A fryer's sheet-metal body stands on four rubber feet. This part links one left foot to one right foot across the open bottom; there are two per fryer, 8,000 a year.

Measure from the middle of its underside:
- It lies on the side panels' inward flanges, 0.8 mm thick, which are flat from 114.5 to 131.9 mm either side. The panels' walls stand at 132.7 mm, with their outer faces 0.8 mm further out.
- Each foot is 18 mm across and sits under the flange, centred 123 mm from the middle. One M4 screw holds it, driven from below, with no hand inside to hold a nut.
- The hot pan's floor hangs 16.4 mm above.

In the worst case a user leans on the back of the full fryer and one pair of feet takes 270 N.

Each foot pushes up with 135 N, 10 mm inside the wall that carries the load, so the rail sees 1.4 N·m. A flat strip 22 x 0.8 mm would reach about 600 N/mm² and fold.

Turning up both long edges to 8 mm brings the stress down to about 55 N/mm² in the same 0.8 mm sheet. It also leaves 8.4 mm under the pan. The material is 304 stainless like the body, laser-cut with two brake bends.

At 262 mm long, the rail ends 0.9 mm short of the side panels' bends and overlaps each flange by 16.5 mm for spot welding. The two holes are 6 mm, for the pilot of an M4 weld nut, which stands between the upturned edges. The 22 mm width leaves room for it.

The part in OpenSCAD (millimetres):

```openscad
// Foot rail.

$fn = 96;

THIN = 0.8;
PILOT_D = 6;
FOOT_Y = 123;
RAIL_L = 262;
RAIL_W = 22;
RAIL_H = 8;

eps = 0.01;

// Rectangle standing on the x axis, with its two bottom corners rounded
module round_bottom(w, h, r) {
    hull() {
        for (side = [-1, 1])
            translate([side * (w / 2 - r), r])
                circle(r = r);
        translate([-w / 2, r])
            square([w, h - r]);
    }
}

module channel() {
    translate([0, THIN])
        round_bottom(RAIL_W - 2 * THIN, RAIL_H, THIN);
}

module rail() {
    difference() {
        rotate([90, 0, 0])
            linear_extrude(height = RAIL_L, center = true)
                difference() {
                    round_bottom(RAIL_W, RAIL_H, 2 * THIN);
                    channel();
                }

        for (y = [-FOOT_Y, FOOT_Y])
            translate([0, y, -eps])
                cylinder(d = PILOT_D, h = THIN + 2 * eps);
    }
}

rail();
```
